Please design the lowest guard round the nose of an indoor pallet truck. It keeps toes away from the wheels and takes the knocks of low obstacles, below a laser scanner's view.

Measure x from the centre line, y from the fork face toward the nose, z from the floor. The skirt that it continues ends at y = 1,200 on both sides; it is 9.5 mm thick, with its outside at x = ±395 and its lower edge at z = 32. A floor plate lies inside the guard at z = 45 to 51.4. Its edge runs along x = ±385.5 from y = 1,235 on, and along y = 1,380.5, with corners of radius 140.5, and it will be welded to the guard, which alone holds it. The guard itself is held by welds to the skirt's two ends.

The scanner looks out above z = 97. The gap to the floor must stay under 35 mm. Driven slowly against a wall, the truck pushes with 3.6 kN. Yearly need: 300.

The guard has to follow the floor plate's edge and meet the skirt's ends flush, so it is one U-shaped strip of the skirt's thickness, 9.53 mm S235. It is laser-cut straight and rolled at the two corners to 140.5 mm inside, which makes 150 outside. A welded corner would put a seam where knocks land.

The strip stands from z = 32 to 90. Below, it lines up with the skirt and keeps the gap under 35 mm. Above, it stays 7 mm under the scanner's view.

The floor plate stiffens the strip but hangs on it, so every push goes back through the strip's legs to the skirt. The ends are cut square, so a weld does not reach through their 9.53 mm. Each joint is welded over its full 58 mm from outside and inside, at least 3 mm deep from each face, which leaves 6 x 58 mm to carry. If one joint took all 3.6 kN at the top edge, 29 mm above its middle, it would see 3,600 N / 348 mm² + 3,600 N x 29 mm / 3,364 mm³ = 41 MPa.

At the plate's height the strip is backed and hardly bends. The worst push is at the top edge, 38.7 mm above the plate. Spread over 100 mm of length, 3.6 kN x 38.7 mm / 1,514 mm³ gives 92 MPa, well under the steel's 235.

The part in build123d (millimetres):

```python
"""Bumper."""

from functools import cache
from build123d import *

T10 = 9.53
HALF = 395
NOSE_Y = 1390
SKIRT_Z = 32
SKIRT_R = 150
SLOT_Y = 1200
SLOT_Z = (90, 165)


def outline(corners):
    """A polygon of corners (u, v); a third value rounds that corner or, if negative, chamfers it."""
    with BuildSketch() as sketch:
        Polygon(*[c[:2] for c in corners], align=None)
        for u, v, size in (c for c in corners if len(c) > 2 and c[2]):
            corner = sketch.vertices().sort_by_distance((u, v, 0))[0]
            fillet(corner, size) if size > 0 else chamfer(corner, -size)
    return sketch.sketch


def strip(path, thickness, radius):
    """The section of a bent sheet that lies left of the path, with that inside radius."""
    points = [Vector(*p) for p in path]
    ways = [(b - a).normalized() for a, b in zip(points, points[1:])]
    near, far = [], []
    for point, before, after in zip(points, ways[:1] + ways, ways + ways[-1:]):
        turn = round(before.cross(after).Z, 6)
        inside = point + Vector(0, 0, 1).cross(before + after) * (thickness / (1 + before.dot(after)))
        near.append((point.X, point.Y, turn and radius + thickness * (turn > 0)))
        far.append((inside.X, inside.Y, turn and radius + thickness * (turn < 0)))
    return outline(near + far[::-1])


def nose_section(start):
    return Plane.XY.offset(SKIRT_Z) * strip([(HALF, start), (HALF, NOSE_Y), (-HALF, NOSE_Y), (-HALF, start)], T10, SKIRT_R - T10)


@cache
def make_bumper():
    """The scanner looks out over its top edge."""
    with BuildPart() as part:
        extrude(nose_section(SLOT_Y), SLOT_Z[0] - SKIRT_Z)
    return part.part


result = make_bumper()
```
